Hoses and leads for a robot's tool run through the middle of its forearm. This part walls them off from the motors, belts and wiring around them. Distances run back from the front face of its seat.

- Front seat in the forearm: 54.3 mm bore, 9 mm deep. A ring lies flat on the front face.
- Rear support: a plate with a 54.6 mm hole, from 380 to 383 mm. It stands still while this part turns 180° each way at 410°/s.
- Two motors lie across the forearm, their nearest faces 28 mm from the axis. Their cases may reach 100 °C.
- Near the rear, an 8.5 mm cable bundle winds round the part inside a 73 mm bore.
- The lines need at least 45 mm clear; the wrist's bore ahead is 50 mm.
- 2,000 a year.

Heat picks the material. The motors' faces are 28 mm from the axis, so a 54 mm tube passes them with 1 mm to spare. A common thermoplastic would soften or creep there. Phenolic laminate keeps its shape, insulates, and is sold as rolled tube, so the only work is to saw it to length and round one edge.

The bore is 50 mm, the same as the wrist's, so the lines meet no step. That leaves a 2 mm wall. Outside, the cable bundle has (73 − 54) / 2 = 9.5 mm, which is 1 mm more than it needs; a thicker tube would pinch it.

The length is 384 mm. The front end is flush with the seat's face and is glued in, with 0.15 mm all round for the adhesive. The rear end passes through the fixed plate by about 1 mm and turns in its hole with 0.3 mm of play all round. It carries no load there but its own weight and that of the lines.

The bore's rear edge is rounded to 1 mm, half of the wall, and sanded smooth. The lines are clipped to the standing elbow 43 mm behind it, close to the line of the bore's wall, so a sawn edge would chafe them as the tube turns.

The model, in build123d:

```python
"""Forearm guide tube, along Z. Its front end, flush with the seat's front face, is at Z = 461; its rear end is at Z = 77."""

import math
from build123d import *

PASSAGE = 50  # clear bore through guide tube and flange, for the tool's lines alone
DRAFT = 2
EDGE = 0.5
PLANES = dict(X=Plane.YZ, Y=Plane.ZX, Z=Plane.XY)
CROTCH_X = 462
GUIDE_D = 54
GUIDE_BACK = 77
GUIDE_ROUND = 1  # radius of the bore's rear edge, sanded smooth, as the tube turns there against the tool's lines


def axis_of(way):
    return PLANES[way[1]].z_dir * (1 if way[0] == "+" else -1)


def facing(way, at=(0, 0, 0), turn=0):
    """A place at a point, with its Z along way, turned about that Z."""
    return Plane(at, x_dir=PLANES[way[1]].x_dir, z_dir=axis_of(way)).location * Rot(0, 0, turn)


def hole_depth(cut):
    """How deep the drill's full diameter goes."""
    return cut.depth + {"tap": 2 * (cut.more or 0), "ream": cut.more, "drill": 0}[cut.kind]


def drill_size(cut):
    return round(20 * (cut.d - {"tap": cut.more, "ream": 0.2, "drill": 0}[cut.kind])) / 20


def cutters(cuts):
    """The solids that the features take away."""
    for cut in cuts:
        r, h = cut.d / 2, cut.depth
        if cut.kind in ("face", "slot"):
            start = sum(cut.at[0])
            yield [slab(cut.more, cut.way[1], start, start + h * sum(axis_of(cut.way)), draft=0)]
            continue
        if cut.kind in ("tap", "ream", "drill"):
            core, deep = drill_size(cut) / 2, hole_depth(cut)
            profile = [*dict.fromkeys([(0, 0.2), (r, 0.2), (r, -h), (core, -h), (core, -deep), (0, -deep - core * math.tan(math.radians(20)))])]
        elif cut.kind == "seat":
            profile = [(0, 0), (r, 0), (r, h - EDGE), (r + EDGE, h), (0, h)]
        else:
            profile = [((cut.more or 0) / 2, 0), (r, 0), (r, h), ((cut.more or 0) / 2, h)]
        tool = spun(profile)
        yield [facing(cut.way, p) * tool for p in cut.at]


def machine(cuts):
    """Takes the features from the piece that is being built."""
    for tools in cutters(cuts):
        add(tools, mode=Mode.SUBTRACT, clean=False)


def tangents(rounds, grow=0):
    """For circles (a, b, radius; negative for a hollow), counter-clockwise: start, middle and end of the arc that a taut line leaves on each."""
    rounds = [(a, b, r + grow) for a, b, r in rounds]
    normals = [math.atan2(q[1] - p[1], q[0] - p[0]) - math.acos((p[2] - q[2]) / math.dist(p[:2], q[:2])) for p, q in zip(rounds, rounds[1:] + rounds[:1])]
    arcs = []
    for k, (a, b, r) in enumerate(rounds):
        swept = (normals[k] - normals[k - 1]) % math.tau - (math.tau if r < 0 else 0)
        arcs.append([(a + r * math.cos(t), b + r * math.sin(t)) for t in (normals[k - 1] + f * swept for f in (0, 0.5, 1))])
    return arcs


def outline(rounds, axis="Z", at=0, grow=0):
    """That line as a wire across the axis. a and b are the other two of x, y and z, in this order."""
    k = "XYZ".index(axis)
    arcs = [[(*p[:k], at, *p[k:]) for p in arc] for arc in tangents(rounds, grow)]
    return Wire([e for arc, after in zip(arcs, arcs[1:] + arcs[:1]) for e in (Edge.make_three_point_arc(*arc), Edge.make_line(arc[2], after[0]))])


def slab(rounds, axis, start, end, draft=DRAFT, edge=0, grow=0):
    """An outline drawn along the axis with draft; edge rounds its far rim."""
    solid = Solid.make_loft([outline(rounds, axis, start, grow), outline(rounds, axis, end, grow - abs(end - start) * math.tan(math.radians(draft)))], ruled=True)
    return solid.fillet(edge, solid.faces().sort_by(dict(X=Axis.X, Y=Axis.Y, Z=Axis.Z)[axis])[-1 if end > start else 0].edges()) if edge else solid


def half_section(profile):
    """A sketch of points (radius, height, and a corner radius if it has one)."""
    with BuildSketch(Plane.XZ) as half:
        with BuildLine():
            Polyline(*[p[:2] for p in profile], close=True)
        make_face()
        for r, h, corner in (p for p in profile if len(p) == 3):
            fillet(half.vertices().sort_by_distance((r, h, 0))[0], corner)
    return half.sketch


def spun(profile, way="+Z", at=(0, 0, 0)):
    return facing(way, at) * Solid.revolve(half_section(profile).face(), 360, Axis.Z)


def broken(profile, size=0.3):
    """A turned profile, counter-clockwise, with its square outer corners chamfered."""
    out = []
    for a, b, c in zip(profile[-1:] + profile[:-1], profile, profile[1:] + profile[:1]):
        u, v = Vector(b) - Vector(a), Vector(c) - Vector(b)
        if b[0] > 0 and u.normalized().cross(v.normalized()).Z > 0.99 and min(u.length, v.length) > 2.5 * size:
            out += [tuple(Vector(b) - u.normalized() * size)[:2], tuple(Vector(b) + v.normalized() * size)[:2]]
        else:
            out.append(b)
    return out


def stepped(outside, inside=None, edge=0.3):
    """A turned profile from two lists of height, diameter, height, diameter ... height."""
    side = lambda s: [(s[k] / 2, s[k + j]) for k in range(1, len(s), 2) for j in (-1, 1)]
    return broken(side(outside) + side(inside or (outside[0], 0, outside[-1]))[::-1], edge) if edge else side(outside) + side(inside or (outside[0], 0, outside[-1]))[::-1]


def groove(inner, outer, start, width):
    return [(inner / 2, start), (outer / 2, start), (outer / 2, start + width), (inner / 2, start + width)]


GUIDE_FRONT = CROTCH_X - 1
GUIDE_TUBE = [*stepped((GUIDE_BACK, GUIDE_D, GUIDE_FRONT), (GUIDE_BACK, PASSAGE, GUIDE_FRONT), 0)[:-1], (PASSAGE / 2, GUIDE_BACK, GUIDE_ROUND)]
profile = GUIDE_TUBE
cuts = ()
recess = None

with BuildPart() as piece:
    revolve(half_section(profile), Axis.Z)
    if recess:
        revolve(half_section(groove(*recess)), Axis.Z, mode=Mode.SUBTRACT)
    machine(cuts)

result = piece.part
```
